- Keeps a robot's stop toggle down in its groove while a pin on the turning column pushes it along.
- Everything is curved about the turning axis, on a middle radius of 302 mm; angles count from the groove's middle.
- Groove in the iron base: 60 wide, 24 deep, ±33° long, in a flat land 96 wide and nearly ±39° long.
- Toggle: foot 59 wide, ±12° long, 23.5 high. Its nose, 44 wide and ±4° long, rises out of the groove.
- The toggle swings ±15°, then up to 6° more as a buffer goes flat.
- The pin, 50 across, passes 18 mm above the land.
- Push at the drive's peak torque 32 kN, in a crash about 107 kN, at the nose's top edge, some 55 mm above the buffer's line of force.
- Dust; must come off for service. 1,000 a year.

Pushed high on its nose, the toggle tries to tip. Over a foot some 126 mm long that lifts one end with about 107 x 55 / 126 = 47 kN in a crash, and this plate has to hold it.

A flat curved plate does it, laser cut from 12 mm S355 and powder coated. It is 94 wide and ±37° long, inside the land. The slot is 47 wide, so it overlaps the foot by 6 on each side. The land lies under the plate and can't hold it down; only the screws do. The foot lifts each side 7.5 inside its row of screws, and the plate pries on its outer edge, 10 outside the row. That makes 47 / 2 x 17.5 / 10 = 41 kN. With 8 mm plate and a screw every 10°, most of it would fall on the one screw next to the lifted end. An M8 of class 10.9 stretches from about 30 kN and breaks at 38.

So the plate is 12 thick and has a screw M8x30 every 5°, 22 in all. If the screw next to the lifted end takes 30 kN, the plate carries the other 11 to the screws on either side, 5.5 each. Over the 30 mm between screws that bends it with 5.5 x 30 = 165 N m. Beside the slot, where a hole leaves 14.5 of its width, it gives way at 14.5 x 12² / 4 x 355 = 185 N m; 8 mm plate would at 82. The cover stays on, but screws may have stretched, so all are renewed after a crash. The pin passes 6 above the plate.

The base's designer is asked for 22 threads M8 to match, at least 20 deep. The screws reach 18 into them.

In length the slot reaches ±25°: 15 of swing, 4 for half the nose, and 6 for the buffer. A shorter one would stop the nose before the buffer had done its work.

The 22 holes for M8 stand in two rows, 37 inside and outside the middle radius. The screws' heads rise 2 above the pin's lower end, but stand 5.5 clear of its path on either side.

CAD program (CadQuery, mm):

```python
"""Track cover. Holds the toggle's foot down. Its slot lets the nose run on until a buffer is flat."""

import math
import cadquery as cq


def polar(r, angle):
    return r * math.cos(math.radians(angle)), r * math.sin(math.radians(angle))


def grid(xs, ys):
    return tuple((x, y) for x in xs for y in ys)


CLEARANCE = {3: 3.4, 4: 4.5, 5: 5.5, 6: 6.6, 8: 9, 10: 11, 12: 13.5, 16: 17.5, 20: 22, 24: 26}
TOGGLE_FOOT = (59, 12, 23.5)
TOGGLE_NOSE = (44, 4, 66)
TOGGLE_SWING = 15
TOGGLE_BUFFER = (32, 22)
TRACK_COVER = (94, 37)
A1_DOG_R = 302
# In a crash the toggle's lifted end pulls 41 kN on each row: thick plate and close screws share it
TRACK_BOLT_SIZE = 8
TRACK_BOLT_GRIP = 12
TRACK_BOLT_POINTS = tuple((x - A1_DOG_R, y) for r, angle in grid((-37, 37), range(-25, 26, 5)) for x, y in [polar(A1_DOG_R + r, angle)])


def curved(width, angle, radius, height):
    """A stretch of the ring on which the column's dog runs, about its own middle, with x pointing outward."""
    inner, outer = A1_DOG_R - width / 2, A1_DOG_R + width / 2
    return (
        cq.Workplane("XY", origin=(-A1_DOG_R, 0, 0))
        .moveTo(*polar(inner, -angle))
        .lineTo(*polar(outer, -angle))
        .threePointArc((outer, 0), polar(outer, angle))
        .lineTo(*polar(inner, angle))
        .threePointArc((inner, 0), polar(inner, -angle))
        .close()
        .extrude(height)
        .edges("|Z")
        .fillet(radius)
    )


BUFFER_ANGLE = 2 * math.degrees(math.asin(TOGGLE_BUFFER[0] / 2 / A1_DOG_R))
TRACK_END = TOGGLE_SWING + TOGGLE_FOOT[1] + BUFFER_ANGLE

slot = curved(TOGGLE_NOSE[0] + 3, TRACK_END - TOGGLE_FOOT[1] + TOGGLE_NOSE[1], 4, TRACK_BOLT_GRIP)
holes = (
    cq.Workplane("XY")
    .pushPoints(TRACK_BOLT_POINTS)
    .circle(CLEARANCE[TRACK_BOLT_SIZE] / 2)
    .extrude(TRACK_BOLT_GRIP)
)
cover = curved(*TRACK_COVER, 12, TRACK_BOLT_GRIP).cut(slot).cut(holes)

result = cover
```
